A prosthetic thumb needs a removable end that presses small objects against the index finger and gives access to the tendon's adjuster. It continues a thumb body that is 16 mm wide and 14.4 mm deep at the seam, with the pad 8 mm from the thumb's axis, and is held in a socket of 8 x 10 mm with 2.6 mm corners, 10.6 mm deep and centred 1 mm toward the pad; an M1.6 screw crosses the socket 8 mm below the seam and 3.8 mm toward the pad. The adjuster's head, 4.5 mm over its corners, lies 0.35 mm toward the back and may rise 9 mm from the socket's floor. Loads are 35 N on the pad 13 mm past the seam and 17.5 N sideways at 9 mm, under a glove with sweat; 20 a year.

The sculpted pad and the fitted tenon are one piece, milled from 7075, because a joint between them would only add a weak place. The piece is clear anodised and sealed, as bare 7075 pits in sweat. The tip stands 21.6 mm past the seam and narrows in both directions toward its end, keeping a broad flat pad for the pinch.

Its tenon is 7.94 x 9.94 mm and 10.4 mm long. That leaves 0.03 mm at each side, and 0.2 mm under its end so the shoulder seats at the seam. A 5.2 mm bore from below clears the adjuster's head over its whole travel. It still leaves about 1 mm of wall at the back, 0.5 mm at the chamfered end, and 0.75 mm between the bore and the M1.6 thread on the pad's side.

The knock bends the tenon with 35 N x 13 mm = 0.46 N m, a few MPa. There is metal to spare, so a tear-shaped slot in each flank lightens the tip down to a 6 mm web. The back is stepped near the seam.

The part in build123d (millimetres):

```python
"""Thumb tip."""

import math
from build123d import *

HALF = 8
TENDON_D = 0.8
OUTER_SECTION = (7.4, -7.5, 5.6)  # a finger's section; here its half width only helps to set the slots' depth
TENON, TENON_Y, TENON_BORE = (8, 10, 2.6, 10.4), -1, 5.2  # width, depth, corner, length
TIP_SCREW_AT = (-3.8, -8)
KEEPER_AT, SHORT_KEEPER = (-0.8, 6.3), (1.5, 4)  # a pin in the fingers; here it only sets the tendon's line, on which the bore lies
TENDON_Y = KEEPER_AT[0] + (SHORT_KEEPER[0] + TENDON_D) / 2
SLOT_FLOOR = 2.2
THUMB_SECTION = (8, -8, 6.4)  # at the seam: half width, front, back
THUMB_TIP_ROWS = [(0, *THUMB_SECTION), (4.5, 8.2, -8.4, 7.2), (9, 8.2, -8.2, 7.8), (13, 8, -7.2, 8), (16.5, 7.4, -5.4, 7.8), (19.3, 6.3, -2.8, 7.1), (21, 4.6, 0, 5.9), (21.6, 2.8, 1.8, 4.6)]
THUMB_SLOT = ((0.4, 7.5, 0.55), (1.6, 17.4, 1.6))
NAIL_STEP = [(THUMB_SECTION[2] - 0.1, -1), (THUMB_SECTION[2] - 0.1, 6.5, 1.1), (10, 8), (10, -1)]  # y, z from the seam


def polar(r, degrees):
    return r * math.cos(math.radians(degrees)), r * math.sin(math.radians(degrees))


CUT = Mode.SUBTRACT
HERE = Location()
UP = (Align.CENTER, Align.CENTER, Align.MIN)
X = Vector(1, 0, 0)
Z = Vector(0, 0, 1)


def outline(corners):
    with BuildSketch() as s:
        Polygon(*[c[:2] for c in corners], align=None)
        for u, v, *r in corners:
            if r:
                fillet(s.vertices().sort_by_distance((u, v, 0))[0], r[0])
    return s.sketch


def box(u0, u1, v0, v1, *r):
    return outline([(u0, v0, *r), (u1, v0, *r), (u1, v1, *r), (u0, v1, *r)])


def along_x(sketch, x0, x1, mode=Mode.ADD, place=HERE):
    """Extrudes a sketch in (y, z)."""
    extrude(place * (Plane.YZ.offset(x0) * sketch), x1 - x0, way_of(place, X), mode=mode)


def along_z(sketch, z0, z1, mode=Mode.ADD, place=HERE):
    """Extrudes a sketch in (x, y)."""
    extrude(place * (Plane.XY.offset(z0) * sketch), z1 - z0, way_of(place, Z), mode=mode)


def way_of(place, axis):
    return (place * Pos(axis)).position - place.position


def hole(mouth, into, d, depth, place=HERE):
    with Locations(place * Plane(mouth, z_dir=into).location):
        Cylinder(d / 2, depth, align=UP, mode=CUT)


def digit_section(half, front, back, pad=0.6, corner=0.18):
    """Across the tip: a flat pad, bevels to the sides, a rounded back."""
    depth = back - front
    right = [(pad * half, front, 0.16 * depth), (half, front + 0.25 * depth, 0.2 * depth), (half, back, corner * depth)]
    return outline(right + [(-x, y, r) for x, y, r in reversed(right)])


def digit(rows, ruled=False, **shape):
    loft([Plane.XY.offset(z) * digit_section(*size, **shape) for z, *size in rows], ruled=ruled)


def tenon_section(play=0):
    width, depth, corner, _ = TENON
    return box(-width / 2 + play, width / 2 - play, TENON_Y - depth / 2 + play, TENON_Y + depth / 2 - play, corner)


def tip(rows, slot, **shape):
    """A sculpted tip with a tear-shaped slot in each side, on a tenon."""
    (y0, z0, r0), (y1, z1, r1) = slot
    heading = math.degrees(math.atan2(z1 - z0, y1 - y0))
    flare = 90 + math.degrees(math.asin((r1 - r0) / math.hypot(y1 - y0, z1 - z0)))
    small, large = ([Vector(y, z) + Vector(polar(r, heading + a)) for a in angles] for y, z, r, angles in ((y0, z0, r0, (flare, 180, -flare)), (y1, z1, r1, (-flare, 0, flare))))
    with BuildSketch() as tear:
        with BuildLine():
            ThreePointArc(*small)
            Line(small[2], large[0])
            ThreePointArc(*large)
            Line(large[2], small[0])
        make_face()
    floor = max(r[1] for r in rows) - OUTER_SECTION[0] + SLOT_FLOOR
    with BuildPart() as p:
        digit(rows, **shape)
        for side in (1, -1):
            along_x(tear.sketch, side * floor, side * 2 * HALF, CUT)
        along_z(tenon_section(0.03), -TENON[3], 0)
        chamfer(p.edges().group_by(Axis.Z)[0], 0.5)
        hole((0, TENDON_Y, -TENON[3]), Z, TENON_BORE, TENON[3] + z0 - 1.5)
        hole((-HALF, *TIP_SCREW_AT), X, 1.6, 2 * HALF)
    return p.part


THUMB_SHAPE = {"pad": 0.8, "corner": 0.26}

with BuildPart() as p:
    add(tip(THUMB_TIP_ROWS, THUMB_SLOT, **THUMB_SHAPE))
    along_x(outline(NAIL_STEP), -2 * HALF, 2 * HALF, CUT)

result = p.part
```
